In a boat reel, this small gear drives the spool shaft and slides along it to let go. Datum: the shoulder where the 7 mm shaft steps down to a 4.45 mm journal, z towards the journal.

The shaft has two flats, 4.7 mm across, from z −1.7 to 0, and a 0.4 mm radius at the shoulder. Engaged, the gear must grip the flats; shifted 2.4 mm outward, it must clear them and run free on the journal. A bearing face stands at z 13.2.

A fork 1 mm thick does the shifting. It lies at z 3.7 to 4.7 when engaged, and its slot is 6.5 mm wide. A fixed plate at z 1.2 to 2.7 has an 8.5 mm hole for the gear to pass.

The mating gear has 30 teeth, module 0.8, 20°, profile shift −0.3, at 16.8 mm centres and z 5 to 10. The ratio is 2.5, the torque 0.88 N m, and the teeth must never leave mesh. Salt water, grease; 20,000 a year.

A ratio of 2.5 against 30 teeth means 12. So few would be undercut by the hob, so they get a profile shift of +0.3, which also keeps the 16.8 mm centres.

The teeth run from z 4.8 to 10.4. Engaged, they cover the mating gear's whole face. Shifted by 2.4 mm, they still overlap it by 2.8 mm and stay 0.4 mm short of the bearing.

Below them comes a groove, 1.2 mm wide and 6.3 mm across, for the fork, then an 8 mm collar that passes the plate's hole. A 4.8 mm slot in the collar's end grips the flats over 1.5 mm. Its floor is at z 0.5, clear of the shoulder's radius. After the fork's play, the shift leaves 0.8 mm between slot and flats.

The torque puts about 880 / (2 × 2.6) = 170 N on the edge of each flat. I therefore use 420 stainless hardened to 48 HRC. The blank is turned, slotted and hobbed soft; the 4.5 mm bore is ground after hardening, so that it runs true.

The part in FreeCAD (millimetres):

```python
"""Pinion. Z runs as in the brief, but the shaft's shoulder, the brief's datum, lies at z 0.8 here."""

from math import acos, cos, degrees, pi, radians, sin, tan
import FreeCAD as App
import Part
from FreeCAD import Vector


def spot(radius, angle):
    return Vector(radius * cos(radians(angle)), radius * sin(radians(angle)), 0)


HEAD_RING_T = 2
HEAD_BORE = 4.5
JOURNAL_ROOT = 0.4
DRIVE_TO = 0.8
DRIVE_AF = 4.7
MODULE = 0.8
PINION_TEETH = 12
SHIFT = 0.3
BACKLASH = 0.07
BRIDGE_T = 1.5
DECK = HEAD_RING_T + BRIDGE_T  # outer face of the fixed plate that the collar passes
PLAY = 0.1
COLLAR_D, GROOVE_D, PINION_FROM, PINION_TOP, PINION_SLOT = 8, 6.3, -0.7, 11.2, DRIVE_TO + JOURNAL_ROOT + PLAY
CAM_T = 1
YOKE_Z = DECK + CAM_T
YOKE_T = 1


def toothed(teeth, shift, z0, z1):
    """An involute spur gear of 20 degrees, with a tooth on +X."""
    pitch, alpha = MODULE * teeth / 2, radians(20)
    base, root, tip = pitch * cos(alpha), pitch + MODULE * (shift - 1.25), pitch + MODULE * (shift + 1)
    half = (MODULE * (pi / 2 + 2 * shift * tan(alpha)) - BACKLASH) / (2 * pitch) + tan(alpha) - alpha
    start = max(base, root)
    flank = [(r, degrees(half - tan(acos(base / r)) + acos(base / r))) for r in (start, (start + tip) / 2, tip)]
    foot, step = flank[0][1], 360 / teeth
    edges = []
    for i in range(teeth):
        turn = i * step
        rise = [spot(r, turn - a) for r, a in flank]
        fall = [spot(r, turn + a) for r, a in reversed(flank)]
        valley = [spot(root, turn + a) for a in (foot, step / 2, step - foot)]
        edges += [
            Part.LineSegment(spot(root, turn - foot), rise[0]).toShape(),
            Part.Arc(*rise).toShape(),
            Part.LineSegment(rise[2], fall[0]).toShape(),
            Part.Arc(*fall).toShape(),
            Part.LineSegment(fall[2], valley[0]).toShape(),
            Part.Arc(*valley).toShape(),
        ]
    gear = Part.Face(Part.Wire(edges)).extrude(Vector(0, 0, z1 - z0))
    return gear.translated(Vector(0, 0, z0))


GROOVE_FROM, GROOVE_TO = YOKE_Z - PLAY, YOKE_Z + YOKE_T + PLAY

slot_width = DRIVE_AF + PLAY
slot = Part.makeBox(10, slot_width, 3, Vector(-5, -slot_width / 2, PINION_SLOT - 3))

collar = Part.makeCylinder(COLLAR_D / 2, GROOVE_FROM - PINION_FROM, Vector(0, 0, PINION_FROM))
groove = Part.makeCylinder(GROOVE_D / 2, GROOVE_TO - GROOVE_FROM, Vector(0, 0, GROOVE_FROM))
bore = Part.makeCylinder(HEAD_BORE / 2, PINION_TOP - PINION_FROM + 2, Vector(0, 0, PINION_FROM - 1))

pinion = (
    collar.fuse(groove)
    .fuse(toothed(PINION_TEETH, SHIFT, GROOVE_TO, PINION_TOP))
    .cut(bore)
    .cut(slot)
)

result = pinion
Part.show(result)
```
